A small control transformer has a C-shaped core with two horizontal legs, open at one end so that the cast coil can slide onto the upper leg. Your part closes that end for the magnetic flux.

The legs end in one vertical plane. Each end is 70 x 70 mm, and their centres are 157 mm apart, one above the other. The coil's end face stops 2 mm short of that plane. Two steel clamps lie against the sides of the core, 70 mm apart, and reach 85 mm past the leg ends. An M8 bolt crosses them level with each leg's centre, 40 mm beyond the plane.

The primary has 4,760 turns and sees at most 15.5/√3 = 8.95 kV at 60 Hz. The transformer stands in an outdoor cabinet, -30 to 40 °C, with some condensation. We build 150 a year.

Flux decides the section. With 70 x 70 mm the peak is 8,950/(4.44 x 60 x 4,760 x 0.0049) = 1.44 T, or about 1.5 T once the coating between sheets is allowed for. That is below saturation, and the same as in the legs, so no part of the loop is a bottleneck.

The yoke is a stack of grain-oriented laminations, sheared from strip and held by the clamps. The sheets lie parallel to the clamps, so the flux stays in their plane and eddy currents stay small. Their grain follows the long side, the way the flux runs from leg to leg. The edges are painted against rust.

It is 227 mm high: 157 between centres plus half a leg at each end, so both leg ends are fully covered. The two 9 mm bolt holes sit level with the legs, where the flux turns. The stretch between the legs keeps its whole section. The bolts must be insulated: bare, they and the steel clamps would form closed turns round part of the flux, and heat up. A sleeve with a 0.3 mm wall fits between an M8 bolt and its 9 mm hole; it runs on through the clamp under the nut, where an insulating washer completes the break.

CAD program (CadQuery, mm):

```python
"""Core yoke. The origin is on its outer face, level with the upper leg's centre; z is up, and the legs end at x = -70."""

import cadquery as cq

SHEET = 3
CLEAR = {4: 4.5, 6: 6.6, 8: 9, 10: 11, 12: 13.5}  # clearance hole for each thread
BAY_BOTTOM = 17
RAIL_H = 76
FLOOR_Z = BAY_BOTTOM + RAIL_H
FLOOR_TOP = FLOOR_Z + SHEET


def seen_from(origin, *points):
    return [(p[0] - origin[0], p[1] - origin[1]) for p in points]


CORE_X = (15, 425)
CORE_LEG = 70
COIL_Z = 288
CORE_BOLTS = ((60, FLOOR_TOP + CORE_LEG / 2), (395, FLOOR_TOP + CORE_LEG / 2), (395, COIL_Z))

half = CORE_LEG / 2
height = half + COIL_Z - FLOOR_TOP

holes = (
    cq.Workplane("XZ")
    .pushPoints(seen_from((CORE_X[1], COIL_Z), *CORE_BOLTS[1:]))
    .circle(CLEAR[8] / 2)
    .extrude(half, both=True)
)

result = (
    cq.Workplane("XY", origin=(-half, 0, FLOOR_TOP - COIL_Z))
    .box(CORE_LEG, CORE_LEG, height, centered=(True, True, False))
    .cut(holes)
)
```
